This is the fixed half of a push-up drain valve in the floor of a water bowl at 4 bar.

Heights are from the floor's inner face. The floor is 2.5 mm thick with an 8.1 mm hole. Round the hole, inside, is a recess 11 mm across and 0.95 mm deep with an 8 x 1.2 mm O-ring, which your piece must press down. An M8 x 1 nut, 3.5 mm thick, holds it from outside.

A pin runs through: stem 3.4 mm, head 6.5 mm, with a 2.5 x 1.5 mm O-ring under the head. Shut, the head's underside is at 2.7 mm and the ring should be squeezed to 1.2 mm. The pin lifts 1.5 mm to drain and must never pull out downwards.

A spring 5 mm across pushes the pin down; its upper end needs a ledge at -4 mm. A 6 mm collar on the pin should stop against your lower end at -12.5 mm. It may close your bore there: the pin's lower part is hollow, and the water enters it through a 1.5 mm cross hole 2 mm above the collar. Yearly quantity 50,000.

Everything lies on one axis, so the piece is turned from C360 brass bar, which stands water, and nickel plated. The valve seat is cut in a second holding.

A 12 mm flange covers the O-ring's recess. Below it, 7.5 mm of M8 thread passes the floor and the nut. The pin's O-ring seats at 1.5 mm height, round a 4 mm throat. The throat is narrower than the 6.5 mm head, so the pin cannot pull through, and it leaves 3.5 mm² round the stem for water.

From -4 mm down the bore widens to 5.3 mm. The step is the spring's ledge. The wall there is still about 0.7 mm under the thread, and the bore is still narrow enough for the lower end to stop the 6 mm collar.

The flange rises to 4.5 mm as a cup round the pin's head. Its rim keeps back the last 4.5 mm of water, which I accept.

CAD program (FreeCAD, mm):

```python
"""Drain body."""

import FreeCAD as App
import Part
from FreeCAD import Vector

M8F = (8, 1)
DRAIN_SPRING = dict(wire=0.5, outer=5, active_coils=7, free_length=15, fitted_length=10)  # 4.3 N shut
DRAIN_D = 12
DRAIN_H = 4.5
DRAIN_L = 12.5
DRAIN_TIP_D = 7.4
DRAIN_LIFT = 1.5
DRAIN_THROAT = 4
DRAIN_BORE = 5.3
DRAIN_SEAT_Z = 1.5
DRAIN_CUP_D = 9
DRAIN_THREAD = 7.5


def turned(corners):
    """A piece that is one revolve of (radius, z) corners."""
    points = [Vector(r, 0, z) for r, z in corners]
    face = Part.Face(Part.makePolygon(points + points[:1]))
    return face.revolve(Vector(0, 0, 0), Vector(0, 0, 1), 360)


DRAIN_LEDGE_Z = DRAIN_SPRING["fitted_length"] - DRAIN_L - DRAIN_LIFT


def drain_profile():
    """z = 0 is the floor of the bowl."""
    r, shank, tip = DRAIN_D / 2, M8F[0] / 2, DRAIN_TIP_D / 2 - 0.3
    return [(tip - 0.3, -DRAIN_L), (tip, 0.3 - DRAIN_L), (tip, -DRAIN_THREAD - 0.6), (shank, -DRAIN_THREAD), (shank, 0), (r, 0), (r, DRAIN_H - 0.4), (r - 0.4, DRAIN_H)]


cup, throat, bore = DRAIN_CUP_D / 2, DRAIN_THROAT / 2, DRAIN_BORE / 2

result = turned([*drain_profile(), (cup, DRAIN_H), (cup, DRAIN_SEAT_Z), (throat, DRAIN_SEAT_Z), (throat, DRAIN_LEDGE_Z), (bore, DRAIN_LEDGE_Z), (bore, -DRAIN_L)])
Part.show(result)
```
